Design the insulating cover, which is also the handle, for an eight-pole copper busbar; 60,000 a year.

Measured up from the underside of its forks, the bar's upright strip runs from 2.8 to 13.5 mm. It is 1.5 mm thick and 134.5 mm long, and may not be drilled. Eight forks, 12 mm wide and 1.5 mm thick at 17.5 mm pitch, leave its foot at a right angle with a 1.2 mm inside bend. Their tips lie 16.5 mm from the strip's middle, and at least 14 mm must stay bare. The cover's front rests against flat device faces.

Keep within 144 mm long, 5 mm thick and 17 mm high. Fitters push it toward the devices with 100 N and may tug it upward with 50 N. From behind, a 12 mm finger must not reach copper. Insulation is V-0, tested at 2,500 V. Air is -25 to +50 °C, the copper some 20 K warmer.

With drilling ruled out, the cover has to grip the strip's lower edge, and the only access is between the forks. Seven barbs on the front wall snap 0.25 mm under it there. Their 20 degree catching faces let the part strip off its mould core; whether they hold 50 N depends on friction and needs a pull test.

I mould it in one piece from V-0 PC-ABS, with walls of 0.95 mm beside the strip. The pocket has 0.5 degree of draft, so low pads above the barbs carry the strip flat, and seven ribs opposite pinch its foot by 0.1 mm against rattle. A 100 N push closes the rear wall onto the copper.

The front wall stops above the forks. The rear wall runs 0.1 mm past their underside, which keeps a round-ended finger 1.5 mm off the bends. The pocket is 0.6 mm longer than the strip, since the plastic shrinks 0.32 mm more than copper down to -25 °C.

CAD program (CadQuery, mm):

```python
"""Cover."""

from math import radians, tan
import cadquery as cq

POLES = 8
PITCH = 17.5
STRIP = 1.5
FORK_WIDTH = 12
SPINE_TOP = 13.5
SPINE_HEIGHT = 10.7  # gives 16 mm2 for 80 A
SPINE_FOOT = SPINE_TOP - SPINE_HEIGHT
COMB_LENGTH = (POLES - 1) * PITCH + FORK_WIDTH
COVER_LENGTH = 139
COVER_THICKNESS = 3.8
COVER_TOP = 14.5
COVER_FOOT = -0.7  # lower edge of the end walls, past the forks when the cover is fully home
FRONT_EDGE = 2  # lower edge of the front wall, where the mould parts
REAR_EDGE = -0.1  # lower edge of the rear wall, which shrouds the bends
HEEL_RADIUS = 2
EDGE_RADIUS = 0.7
DRAFT, END_DRAFT = 0.5, 3
MARK_DIAMETER = 1.8
MARK_INSET = 0.8  # from the rear face
MARK_HEIGHTS = (3, 12.5)
MARK_RUNOUT = 0.8  # above its centre
POCKET_WIDTH = 1.7  # at its floor
POCKET_LENGTH = COMB_LENGTH + 0.6  # at its floor, with room for the cover to shrink in the cold
POCKET_RADIUS = 0.25
LEAD_WIDTH, LEAD_HEIGHT = 0.25, 0.5  # chamfer of the front wall
BARB_WIDTH = 2.5
BARB_REACH = 0.25  # under the spine
BARB_PLAY = 0.2  # below the spine's foot
BARB_ANGLE = 20  # of the catching face, so that it strips off the polished core yet holds a tug
RIB_WIDTH = 0.8
RIB_PLAY, RIB_PINCH = 0.05, 0.1  # at the spine's top and at its foot
SLOPE, END_SLOPE = tan(radians(DRAFT)), tan(radians(END_DRAFT))

face, floor, outside = STRIP / 2, POCKET_WIDTH / 2, COVER_THICKNESS / 2
front, rear = (floor + (SPINE_TOP - z) * SLOPE for z in (FRONT_EDGE, REAR_EDGE))
lean = SPINE_HEIGHT * SLOPE  # of the spine's foot toward the front, as it lies on the drafted pads
catch = SPINE_FOOT - BARB_PLAY

# A low pad on the front wall ends in a barb that snaps under the spine
tip = (BARB_REACH - face - lean, catch - BARB_REACH * tan(radians(BARB_ANGLE)))
barb = (
    cq.Workplane("YZ")
    .polyline([(-face, SPINE_TOP), (-outside, SPINE_TOP), (-outside, FRONT_EDGE),
               (-front - LEAD_WIDTH, FRONT_EDGE), tip, (-face - lean, catch)])
    .close()
    .extrude(BARB_WIDTH / 2, both=True)
)

# Opposite it, a narrow rib leans in, so that the springy walls pinch the spine's foot
rib = (
    cq.Workplane("YZ")
    .polyline([(face + RIB_PLAY, SPINE_TOP), (face - lean - RIB_PINCH, SPINE_FOOT), (rear, REAR_EDGE),
               (rear, SPINE_TOP)])
    .close()
    .extrude(RIB_WIDTH / 2, both=True)
)

# Pocket for the spine, open below, with a barb and a rib at each gap between the forks
pocket_top = POCKET_LENGTH / 2
pocket_foot = pocket_top + (SPINE_TOP - COVER_FOOT) * END_SLOPE
pocket_ends = (
    cq.Workplane("XZ")
    .polyline([(-pocket_foot, COVER_FOOT), (pocket_foot, COVER_FOOT), (pocket_top, SPINE_TOP),
               (-pocket_top, SPINE_TOP)])
    .close()
    .extrude(COVER_THICKNESS, both=True)
)
gaps = cq.Workplane("XY").rarray(PITCH, 1, POLES - 1, 1)
pocket = (
    cq.Workplane("YZ")
    .polyline([(floor, SPINE_TOP), (-floor, SPINE_TOP), (-front, FRONT_EDGE + LEAD_HEIGHT),
               (-front - LEAD_WIDTH, FRONT_EDGE), (-outside, FRONT_EDGE), (-outside, COVER_FOOT),
               (outside, COVER_FOOT), (outside, REAR_EDGE), (rear, REAR_EDGE)])
    .close()
    .extrude(COVER_LENGTH / 2, both=True)
    .intersect(pocket_ends)
    .edges()
    .filter(lambda e: e.Center().z > SPINE_FOOT)
    .fillet(POCKET_RADIUS)
    .cut(gaps.eachpoint(lambda loc: barb.val().moved(loc)))
    .cut(gaps.eachpoint(lambda loc: rib.val().moved(loc)))
)


def drafted(plane, width, slope):
    """Prism that narrows upward and downward from the parting."""
    middle = width / 2
    top = middle - (COVER_TOP - FRONT_EDGE) * slope
    foot = middle - (FRONT_EDGE - COVER_FOOT) * slope
    return (
        cq.Workplane(plane)
        .polyline([(-foot, COVER_FOOT), (foot, COVER_FOOT), (middle, FRONT_EDGE),
                   (top, COVER_TOP), (-top, COVER_TOP), (-middle, FRONT_EDGE)])
        .close()
        .extrude(COVER_LENGTH, both=True)
    )


# The sheath is drafted both ways from the parting; a round heel lies behind the bends, and the edges are softened
cover = (
    drafted("YZ", COVER_THICKNESS, SLOPE)
    .intersect(drafted("XZ", COVER_LENGTH, END_SLOPE))
    .edges("<Z").edges(">Y")
    .fillet(HEEL_RADIUS)
)
cover = (
    cover.edges()
    .filter(lambda e: e.geomType() == "LINE"
            and (e.BoundingBox().zlen > 0.3 or e.Center().z > COVER_TOP - 0.01))
    .fillet(EDGE_RADIUS)
    .cut(pocket)
)

# Two shallow half-round marks at the rear edge of the right end run out upward in its draft
for z in MARK_HEIGHTS:
    x = COVER_LENGTH / 2 - (z + MARK_RUNOUT - FRONT_EDGE) * END_SLOPE
    mark = (
        cq.Workplane("YZ", origin=(x, outside - MARK_INSET, z))
        .circle(MARK_DIAMETER / 2)
        .extrude(MARK_DIAMETER)
    )
    cover = cover.cut(mark)

result = cover
```
